A wrap spring presses outward against this fixed drum and keeps a furniture drive from running back. Measure forward from the gearbox's stop behind the drum, and from the screw's axis.

The spring has nearly six turns of 1.4 mm wire, fits a 25 mm bore and lies from 2.5 to 12.3 mm. It must not creep out at the back. A 14 mm screw passes through, and a hub 21.6 mm across ends at 2.1. In front, a wheel's rim begins at 14.1.

The plastic gearbox, split along the axis, offers a 28.6 mm round seat and, in each half, a pocket about 5.3 mm wide that reaches 19 mm from the axis, from 0 to 9.2.

The spring slips under grease whenever the motor runs, with 126 N mm of drag, and passes 0.95 N m to you when parked. 50,000 a year.

The bore must stay round and resist years of rubbing, so the drum is sintered steel, pressed, hardened and then ground where the spring runs. Its pores hold oil for the spring's slip.

The outside is 28.4 mm, which leaves a 1.7 mm wall and 0.2 mm of play in the seat. When the brake holds 0.95 N m, the end coil pushes with about 80 N. Spread over one coil's 1.45 mm of wall, that is a hoop stress near 33 MPa.

Two ears, 5 mm wide, reach to 17.5 mm from the axis, one into each half of the gearbox. They share the torque as a pair of forces of about 30 N, which the plastic bears easily. At the back a lip 1.5 mm thick with a 19 mm bore keeps the coils in and clears the screw. The mouth has a small chamfer, so that the spring goes in without catching.

The model, in CadQuery:

```python
"""Brake drum. Two ears hold it in the gearbox; its lip keeps the spring in. The bore is drawn as ground; a stock above 0 leaves metal in it to grind.

z runs backward along the screw's axis: the gearbox's stop lies at z = 48.1, 0.4 behind the drum as drawn."""

import cadquery as cq

DRUM_START, DRUM_FLOOR, DRUM_END, DRUM_BORE, DRUM_D, DRUM_LIP = 35.4, 46.2, 47.7, 25, 28.4, 19
EAR_START = 39.4
EAR_R = 17.5
EAR_WIDTH = 5


def level(z):
    return cq.Workplane("XY", origin=(0, 0, z))


def turned(profile):
    """Revolves (radius, z) corners about z."""
    return cq.Workplane("XZ").polyline(profile).close().revolve(360, (0, 0, 0), (0, 1, 0))


def drum_ears(z, end):
    return level(z).rect(EAR_WIDTH, 2 * EAR_R).extrude(end - z).edges("|Z").fillet(0.8)


stock = 0

bore, lip = DRUM_BORE / 2 - stock, DRUM_LIP / 2
drum = (
    level(DRUM_START)
    .circle(DRUM_D / 2)
    .extrude(DRUM_END - DRUM_START)
    .union(drum_ears(EAR_START, DRUM_END))
    .cut(turned([(0, DRUM_START), (bore + stock + 0.3, DRUM_START), (bore, DRUM_START + stock + 0.3), (bore, DRUM_FLOOR), (lip, DRUM_FLOOR), (lip, DRUM_END), (0, DRUM_END)]))
)

result = drum
```
